The bridge of our gantry microscope is driven at one end only. Design the plate that joins its two beams to the driving carriage there.

Datum: middle of the carriage's top; x along the beams, z up.

- Carriage: 152 mm in x, 218 in y. M6 holes at x ±60, y ±20. Two 5 mm dowels stand 8 mm proud at x -50, y ±38.
- Beams: undersides at z 10, covering y 33 to 109 on each side. Their slots take M6 nuts along y ±52 and ±90.
- Between the beams, on top: a cable arm with M4 screws at x -82, y ±15, and three glued tie mounts.

The drive is rated to push the 78 kg with 565 N. With the head at the far end, the centre of that mass lies 840 mm to the side, so the yaw moment is 475 N m. We build 12 a year.

This plate fills the 10 mm between carriage and beams, and has to keep the bridge square against 475 N m. I mill it from 6061-T6 plate, face both sides and anodise it.

It measures 188 x 218 mm, so it reaches across both beams and stands 18 mm past the carriage at each side. There, eight M6 screws at x ±86 go up into all four slots. Their 10 mm heads clear the carriage by 5 mm, so the bridge can be bolted together first and then lowered on. They sit about 112 mm from the middle, so yaw loads each with 475 / (8 x 0.112) = 530 N on average.

Four M6 screws go down into the carriage through the gap between the beams. Two 5.02 mm holes fit over the dowels. If the screws slipped, each dowel would carry 475 / 0.076 = 6.3 kN. On 8 x 5 mm of plate that is 156 MPa, below the alloy's yield.

The part in CadQuery (millimetres):

```python
"""Driven bridge plate. Here z = 0 is its top face, which lies at z 10 from the brief's datum."""

import cadquery as cq


def about(half, middle=0):
    return (middle - half, middle + half)


def grid(xs, ys):
    """Every point with one of these x and y."""
    xs, ys = (v if isinstance(v, tuple) else (v,) for v in (xs, ys))
    return [(x, y) for x in xs for y in ys]


CLEAR = {6: 6.6}
DOWEL_FREE = 5.02
CARRIAGE_DOWELS = (about(38), -50)
BRIDGE_TAPS = (about(20), about(60))
ADAPTER_T, ADAPTER_W, ADAPTER_NUTS = 10, 188, about(86)
BEAM_W = 76
BEAM_Y = 71
BRIDGE_W, OUTER_SLOTS = 2 * BEAM_Y + BEAM_W, about(BEAM_Y + BEAM_W / 4)
ALL_SLOTS = (*OUTER_SLOTS, *about(BEAM_Y - BEAM_W / 4))
ARM_SCREWS = (-82, about(15))


result = (
    cq.Workplane("XY")
    .rect(ADAPTER_W, BRIDGE_W)
    .extrude(-ADAPTER_T)
    .pushPoints(grid(ADAPTER_NUTS, ALL_SLOTS) + grid(*BRIDGE_TAPS[::-1]))
    .hole(CLEAR[6])
    .pushPoints(grid(*ARM_SCREWS))
    .hole(4)
    .pushPoints(grid(*CARRIAGE_DOWELS[::-1]))
    .hole(DOWEL_FREE)
)
```
